The shaft tilts a drone's spray lance. Let x run along its axis, with 0 at the lance's middle plane.

Two bearings of 6 mm bore stand at x = -28 to -23 and 23 to 28, in a yoke that ends at x = ±30. Between them sits the lance's clamp, from -10 to 10, with spacers at its sides. The servo's coupling lies from -43 to -31 with a 6.03 mm bore; its outer face must seat flat on the servo, so nothing may stand out there. Torque enters and leaves through spring pins of 2.5 mm at x = -35.5 and x = 0, in line with each other.

Worst case, the servo stalls against the lance's stop with 5.9 N m. The shaft is fitted last, from one side, through bearings and clamp. Wet with spray, -10 to 40 °C. 50 a year.

The bearings fix the diameter at 6 mm, and 5.9 N m is a lot for that. The full section sees 16 x 5,900 / (π x 216) = 139 MPa in shear, and the edges of the pin holes some four times as much. The pins press on their holes with up to 6 x 5,900 / (2.5 x 36) = 393 MPa. Soft stainless would let the holes wear oval and the aim go slack, so I use 420, hardened after drilling and then ground to fit the bearings.

It is one plain diameter, because it has to slide through everything from one side; the spacers do the work of shoulders. It runs from x = -42 to 30, 72 mm in all. That stops it 1 mm short of the coupling's face and flush with the yoke's far end.

Both 2.5 mm holes go straight through, drilled in one jig so that they line up. The ends have 0.4 mm chamfers to enter the bearings.

CAD program (OpenSCAD, mm):

```openscad
// Tilt shaft.

$fn = 96;

LEAD = 0.4;  // chamfer of the shaft's ends
TILT_BEARING = [6, 13, 5];  // F686
TILT_SHAFT = [-42, 30];
COUPLING_X = -31;
COUPLING_HUB = [13, 9];
TILT_PIN_D = 2.5;
TILT_PINS = [COUPLING_X - COUPLING_HUB[1] / 2, 0];  // along the shaft: spring pins through coupling and clamp carry the torque
TILT_SHAFT_R = TILT_BEARING[0] / 2;
eps = 0.01;

module chamfered_rod(r, length, lead) {
    rotate_extrude()
        polygon([
            [0, 0],
            [r - lead, 0],
            [r, lead],
            [r, length - lead],
            [r - lead, length],
            [0, length]
        ]);
}

module tilt_shaft() {
    difference() {
        translate([TILT_SHAFT[0], 0, 0])
            rotate([0, 90, 0])
                chamfered_rod(TILT_SHAFT_R, TILT_SHAFT[1] - TILT_SHAFT[0], LEAD);
        for (x = TILT_PINS)
            translate([x, 0, 0])
                rotate([90, 0, 0])
                    cylinder(d = TILT_PIN_D, h = 2 * (TILT_SHAFT_R + eps), center = true);
    }
}

tilt_shaft();
```
